- Removable right outer wing of a 1.7 kg mapping drone that cruises at 15 m/s.
- Datum: the seam plane and the main spar's axis. The panel reaches 318 mm outboard.
- At the seam it meets a wing section of 166 mm chord, 11% thick, with its nose 59 mm ahead of the datum. The leading edge arrives swept back 10.7 degrees and the trailing edge 1 degree.
- Main spar: a 7.9 mm tube, reaching 180 mm into the panel.
- Rear pin: a 3.9 mm tube, 60 mm behind, 290 mm into the panel.
- Foam strips, 3 mm thick, are bonded in over both tubes and close the belly.
- Root rib: half an oval, 30 mm deep and 127 mm long, centred 20.5 mm behind the datum. A catch's head, 19 x 3 mm, stands on its outboard face, 18.5 mm behind the datum.
- Area: at least 0.04 m².
- Load: 12.7 N of lift in a 3 g pull-up. Knocks in handling.
- 3,000 a year.

Handling knocks and low mass point to bead foam, and 3,000 a year pays for a mould. Foam gives the shape, and the tubes carry the bending: 12.7 N at about 149 mm is 1.9 N m at the root.

Carrying both edges on from the seam gives a 111 mm tip chord and 0.044 m². The section thins from 11% to 10%. The trailing edge goes from 6 mm to 3 mm thick, since foam beads won't fill a sharp edge. The tip's corners are rounded.

Both tubes lie in round-bottomed grooves, 8 and 4 mm wide, that open through the belly. They form straight in the mould, where deep blind bores would need long cores, and the top skin stays unbroken. The walls open by 1.5 degrees. The thin groove runs to 290 mm, so the pin supports the tip.

At the root a half-oval notch takes the rib with 0.1 mm for glue, and a small pocket clears the catch's head.

The part in FreeCAD (millimetres):

```python
"""Right panel. x runs outboard from the seam and z toward the nose, with the main spar's axis at y = 0, z = 216; the top faces -y."""

import math

import FreeCAD as App
import Part
from FreeCAD import Vector

TOP, BELLY = -1, 1  # the two faces, as ways along y
LEFT = -1
FOAM_DRAFT = 1.5
SEAM_DRAFT = 1
GLUE = 0.1
SPAN, SEAM = 1100, 232
SEAM_LEAD, SEAM_TRAIL = 275, 109  # heights of the edges at the seam
LEAD_SWEEP, TRAIL_SWEEP = 10.7, 1
THICKNESS, TIP_THICKNESS, CAMBER, REFLEX_AT = 0.11, 0.1, 0.06, 0.7  # four-digit section on a reflexed mean line
TRAIL_EDGE, TIP_EDGE = 6, 3  # thickness of the trailing edge, at the seam and at the tip
TIP_LEAD_R, TIP_TRAIL_R, TIP_ROUND = 14, 5, 10
SPAR_Z = 216
SPAR_BORE = 8
REAR_Z = 156
REAR_BORE = 4
PANEL_SPAR_OUT = 180
PIN_OUT = 290
SADDLE_Z = 195.5
SADDLE_L = 127
SADDLE_W = 60
CATCH_Z = 197.5
CATCH_T = 3.2
CATCH_HEAD = (3, 19)


def tan(degrees):
    return math.tan(math.radians(degrees))


def curve(points, first, last):
    """Cubic spline through the points at parameters 0, 1, 2..., with first and last as its end derivatives."""
    n = len(points) - 1
    steps = [(first, 0)]
    for before, after in zip(points, points[2:]):
        way, share = steps[-1]
        share = 1 / (4 - share)
        steps.append((((after - before) * 3 - way) * share, share))
    ways = [last]  # derivatives at the points, found from the last to the first
    for way, share in reversed(steps):
        ways = [way - ways[0] * share, *ways]
    thirds = [way * (1 / 3) for way in ways]

    poles = [points[0], points[0] + thirds[0]]
    for i in range(1, n):
        poles.append((points[i] + thirds[i]) * 2 - points[i + 1] + thirds[i + 1])
    poles += [points[n] - thirds[n], points[n]]
    spline = Part.BSplineCurve()
    spline.buildFromPolesMultsKnots(poles, [4] + [1] * (n - 1) + [4], [float(k) for k in range(n + 1)], False, 3)
    return spline.toShape()


def sewn(*runs):
    """One solid from lofts that follow each other, each a list of sections."""
    faces = [face for run in runs for face in Part.makeLoft(run, False, False, False, 8).Faces]
    skin = Part.Compound([*faces, Part.Face(runs[0][0]), Part.Face(runs[-1][-1])])
    skin.sewShape()
    return Part.makeSolid(skin)


def patch(x, z, width, height, r, y, grow):
    """Outline of a rectangle at height y, moved outward by grow; r rounds its corners."""
    w, h = width / 2 + grow, height / 2 + grow
    if not r:
        corners = [Vector(x + i * w, y, z + j * h) for i, j in ((1, 1), (-1, 1), (-1, -1), (1, -1))]
        return Part.makePolygon(corners + corners[:1])
    r += grow
    ways = [Vector(1, 0, 0), Vector(0, 0, 1), Vector(-1, 0, 0), Vector(0, 0, -1)]
    arcs = []
    for u, v in zip(ways, ways[1:] + ways[:1]):
        out = u + v
        centre = Vector(x + out.x * (w - r), y, z + out.z * (h - r))
        arcs.append((centre + u * r, centre + out * (r * math.sqrt(0.5)), centre + v * r))
    edges = []
    for arc, following in zip(arcs, arcs[1:] + arcs[:1]):
        edges += [Part.Arc(*arc).toShape(), Part.LineSegment(arc[2], following[0]).toShape()]
    return Part.Wire(edges)


def oval(x, z, width, height, y, grow):
    """Outline of a slot along z at height y, moved outward by grow."""
    r, c = width / 2 + grow, (height - width) / 2
    p1, p2 = Vector(x + r, y, z - c), Vector(x + r, y, z + c)
    p3, p4 = Vector(x - r, y, z + c), Vector(x - r, y, z - c)
    return Part.Wire([
        Part.LineSegment(p1, p2).toShape(),
        Part.Arc(p2, Vector(x, y, z + c + r), p3).toShape(),
        Part.LineSegment(p3, p4).toShape(),
        Part.Arc(p4, Vector(x, y, z - c - r), p1).toShape(),
    ])


def prism(outline, sizes, start, end, draft=0):
    """The outline at y = start, drawn to y = end. It narrows by draft, or widens if that is negative."""
    grow = -abs(end - start) * tan(draft)
    return Part.makeLoft([outline(*sizes, start, 0), outline(*sizes, end, grow)], True, True)


def lead(x):
    return SEAM_LEAD - (abs(x) - SEAM) * tan(LEAD_SWEEP)


def trail(x):
    return SEAM_TRAIL - (abs(x) - SEAM) * tan(TRAIL_SWEEP)


def aerofoil(share, chord, side, thickness=THICKNESS, edge=TRAIL_EDGE):
    """Height of the top or the belly over the chord plane, at that share of the chord."""
    half = 5 * thickness * (0.2969 * share ** 0.5 - 0.126 * share - 0.3516 * share ** 2 + 0.2843 * share ** 3 - 0.1036 * share ** 4)  # NACA
    return chord * (half - side * CAMBER * share * (1 - share) * (1 - share / REFLEX_AT)) + share ** 2 * edge / 2


SHARES = [1 - math.cos(math.pi / 2 * k / 15) for k in range(16)]  # places along a chord, close together at its nose


def panel_section(x):
    """x from the seam; the tip's corners and edge are rounded."""
    left = SPAN / 2 - SEAM - x
    fall = lambda r: r - math.sqrt(r * r - (r - left) ** 2) if left < r else 0
    nose, end, slim = lead(SEAM + x) - fall(TIP_LEAD_R), trail(SEAM + x) + fall(TIP_TRAIL_R), 1 - fall(TIP_ROUND) / TIP_ROUND
    thickness, edge = (tip + (root - tip) * (left / (SPAN / 2 - SEAM)) ** 4 for root, tip in ((THICKNESS, TIP_THICKNESS), (TRAIL_EDGE, TIP_EDGE)))
    edges, ends = [], []
    for side in (TOP, BELLY):
        heights = [slim * aerofoil(s, nose - end, side, thickness, edge) + (1 - slim) * edge / 2 * s ** 0.2 for s in SHARES]
        points = [Vector(x, side * h, nose - s * (nose - end)) for h, s in zip(heights, SHARES)]
        edges.append(curve(points, Vector(0, points[1].y, -heights[1] * tan(2 * FOAM_DRAFT)), points[-1] - points[-2]))
        ends.append(points[-1])
    return Part.Wire([*edges, Part.LineSegment(*ends).toShape()])


def panel_skin():
    tip = [SPAN / 2 - SEAM - TIP_LEAD_R * (1 - math.sin(math.radians(a))) for a in (*range(0, 81, 10), 88)]
    outer = [panel_section(x) for x in tip]
    return sewn([*(panel_section((tip[0] + 2) * k / 6 - 2) for k in range(6)), outer[0]], outer)


def seam_cut(side, way):
    """Takes away all on that way from the seam, and the notch for the rib."""
    return [prism(patch, (way * (20 - GLUE), SADDLE_Z, 40, 2 * SADDLE_L, 0), 0, side * 20, -SEAM_DRAFT),
            prism(oval, (0, SADDLE_Z, SADDLE_W + 2 * GLUE, SADDLE_L + 2 * GLUE), 0, side * 20, -SEAM_DRAFT)]


def channel(z, d, end):
    """A round-bottomed groove in a panel's belly, from its root to end."""
    x = SADDLE_W / 4
    low, high = Vector(x, 0, z - d / 2), Vector(x, 0, z + d / 2)
    sides = Part.makePolygon([high, Vector(x, 15, z + d / 2 + 15 * tan(FOAM_DRAFT)), Vector(x, 15, z - d / 2 - 15 * tan(FOAM_DRAFT)), low])
    profile = Part.Wire([Part.Arc(low, Vector(x, -d / 2, z), high).toShape(), *sides.Edges])
    groove = Part.Face(profile).extrude(Vector(end, 0, 0))
    # the groove's end leans outboard toward the belly
    lean = 20 * tan(2 * FOAM_DRAFT)
    room = Part.makePolygon([Vector(0, -20, 0), Vector(end + 0.5 - lean, -20, 0), Vector(end + 0.5 + lean, 20, 0), Vector(0, 20, 0), Vector(0, -20, 0)])
    return groove.common(Part.Face(room).extrude(Vector(0, 0, 300)))


def panel_channels():
    head, width = CATCH_HEAD
    return [channel(SPAR_Z, SPAR_BORE, PANEL_SPAR_OUT), channel(REAR_Z, REAR_BORE, PIN_OUT),
            prism(patch, (SADDLE_W / 2, CATCH_Z, 2 * head + 1, width + 1, 1), -CATCH_T / 2 - 2 * GLUE, 15, -FOAM_DRAFT)]


def make_right_panel():
    panel = panel_skin()
    panel = panel.cut(seam_cut(TOP, LEFT) + seam_cut(BELLY, LEFT))
    return panel.cut(panel_channels())


result = make_right_panel()
Part.show(result)
```
